- Anchors the rear end of an air cylinder under a machine table. The cylinder raises and drops a sheet support.
- Datum: the axis of the cylinder's 12 mm clevis pin, which runs across the machine. The table's flat steel underside is 116 mm above it.
- The cylinder points rearward. Its clevis has a gap of 32 mm, and its ears reach 12 mm round the pin.
- The cylinder's end cap begins 16 mm behind the pin and rises 32.5 mm above it.
- The pin turns in two bought bushes, 14 mm outside and 15 mm long.
- Load along the cylinder: 1.2 kN pushing, 1.0 kN pulling. The cylinder tilts by about 2° in each stroke.
- Dry, dusty workshop; the joint gets no grease.
- 300 a year.

The 1.2 kN acts 116 mm below the table, so this is a short cantilever with an eye at its tip. It is plasma cut from 38.1 mm S235 plate and welded to the table.

The plate is thicker than the clevis gap, so both cheeks of the eye are milled, in one set-up to keep them parallel. They end at 31.6 mm, with 0.4 mm of play in the gap. The milling stops 20 mm above the pin, 8 mm clear of the clevis ears.

The eye has a radius of 14 mm, 2 mm short of the cylinder's end cap. The neck keeps that 28 mm width up to 45 mm above the pin, past the cap's top, and then spreads to 85 mm at the table. Bending is highest where it begins to spread: 1,200 x 45 / (38.1 x 28² / 6) = 11 MPa.

The eye is reamed to 14 mm for the two bushes.

The part in CadQuery (millimetres):

```python
"""Cylinder lug. Its eye is the ISO 15552 eye for bore 50, with a pin of 12."""

from math import cos, radians, sin
import cadquery as cq

WRAP_T = 1  # wall of a wrapped bush ISO 3547
TABLE_Z = 637
FLOOR_Z = TABLE_Z + 5  # the table's flat underside, where the lug is welded on
SUPPORT_Z = 606
SUPPORT_DROP = 64
AIR_STROKE = 100
CLEVIS_PIN_D = 12
EYE_R, EYE_T, EYE_NECK, EYE_ROOT = 14, 31.6, 45, (-45, 40)  # the lug in each clevis, 0.4 under its gap
EYE_PLATE_T, EYE_SHOULDER = 38.1, 20  # its plate, and how far over the pin its cheeks are milled
LEVER_L = AIR_STROKE / 2 / sin(radians(SUPPORT_DROP / 2))
AIR_Z = SUPPORT_Z - LEVER_L * cos(radians(SUPPORT_DROP / 2))
SIDES = (1, -1)  # right, then left


def lug_blank():
    top, (front, back) = FLOOR_Z - AIR_Z, EYE_ROOT
    return (
        cq.Workplane("YZ")
        .moveTo(-EYE_R, 0)
        .threePointArc((0, -EYE_R), (EYE_R, 0))
        .lineTo(EYE_R, EYE_NECK)
        .lineTo(back, top)
        .lineTo(front, top)
        .lineTo(-EYE_R, EYE_NECK)
        .close()
        .extrude(EYE_PLATE_T / 2, both=True)
    )


cheeks = (
    cq.Workplane("XY")
    .pushPoints([(s * (EYE_T + EYE_PLATE_T) / 2, 0) for s in SIDES])
    .box(EYE_PLATE_T, 2 * EYE_SHOULDER, 2 * EYE_SHOULDER)
)
bore = cq.Workplane("YZ").circle(CLEVIS_PIN_D / 2 + WRAP_T).extrude(EYE_T, both=True)

result = lug_blank().cut(cheeks).cut(bore)
```
